- Two of these close into the magnetic circuit of a 500 VA, 7200/120 V, 60 Hz transformer, cast in epoxy inside an outdoor cabinet (−40 to 55 °C).
- Datum: the flat earthed panel, of painted steel, that carries the transformer. The windings' common axis runs parallel to it, 110 mm away.
- The 120 V winding has 165 turns, a bore of 66 × 40 mm (40 square to the panel) and a length of 100 mm. Peak flux: about 1.5 T.
- The 7200 V winding is 70 mm long and reaches 52 mm from the axis toward the panel. Its ends and its outside need 25 mm of resin to the earthed core.
- An insulating tube between the windings, 120 mm long, is to be gripped by its ends.
- The windings arrive finished, and must slip on.
- The casting gives room for 200 mm along the axis, 140 mm across and 170 mm out from the panel.
- 400 pieces a year.

Finished coils can't be threaded onto a closed ring, so the core is wound as one band from 0.3 mm grain-oriented strip, bonded, and cut through the middle of both legs. The flux then follows the grain all the way round. The cut faces are ground, because any gap there costs magnetising current. Cutting at the middle makes both halves the same part.

The band is 32 × 60 mm. With 95% of that steel, 120/(4.44 × 60 × 165 × 0.00182) = 1.5 T. It passes through the 66 × 40 bore with 3 and 4 mm round it for resin.

The window is 120 mm long, so the closed halves grip the insulating tube and stand 25 mm from each end of the high-voltage winding. Its 62 mm depth leaves 26 mm between that winding and the outer leg. That leg lies flat on the panel, but this doesn't earth it: the panel's paint and the strip's own coat lie between them. So a copper foil of 20 × 0.1 mm, 210 mm long, is soldered to the outer legs of both halves once they are closed and before casting, on spots ground bare. It runs along the leg and not round it, so it makes no shorted turn. Its free end goes under the head of the panel's M10 earth bolt, 169 mm from the cut, whose serrated nut bites through the paint. The casting's designer is asked to lay the foil on the mould's floor, so that it comes out flush with the casting's foot. The inside corners have a 4 mm radius, and the outside ones 36 mm, as the strip builds up.

The model, in CadQuery:

```python
"""Core half."""

import cadquery as cq

VT_COIL_Z = 110
CORE_R, CORE_BUILD, CORE_W = 4, 32, 60
CORE_EYE = (120, VT_COIL_Z - 1.5 * CORE_BUILD)
VT_CORE_Z = CORE_BUILD + CORE_EYE[1] / 2


def half_block(wide, high, r):
    """The -Y half of a block of wide x high, rounded at its outer corners."""
    return (
        cq.Workplane("XY", origin=(0, -wide / 2, VT_CORE_Z))
        .box(CORE_W, wide / 2, high, centered=(True, False, True))
        .edges("|X and <Y")
        .fillet(r)
    )


def make_core_half():
    """Half of a cut wound core; a foil soldered to its outer leg earths it to the panel."""
    wide, high = CORE_EYE
    band = half_block(wide + 2 * CORE_BUILD, high + 2 * CORE_BUILD, CORE_R + CORE_BUILD)
    return band.cut(half_block(wide, high, CORE_R))


result = make_core_half()
```
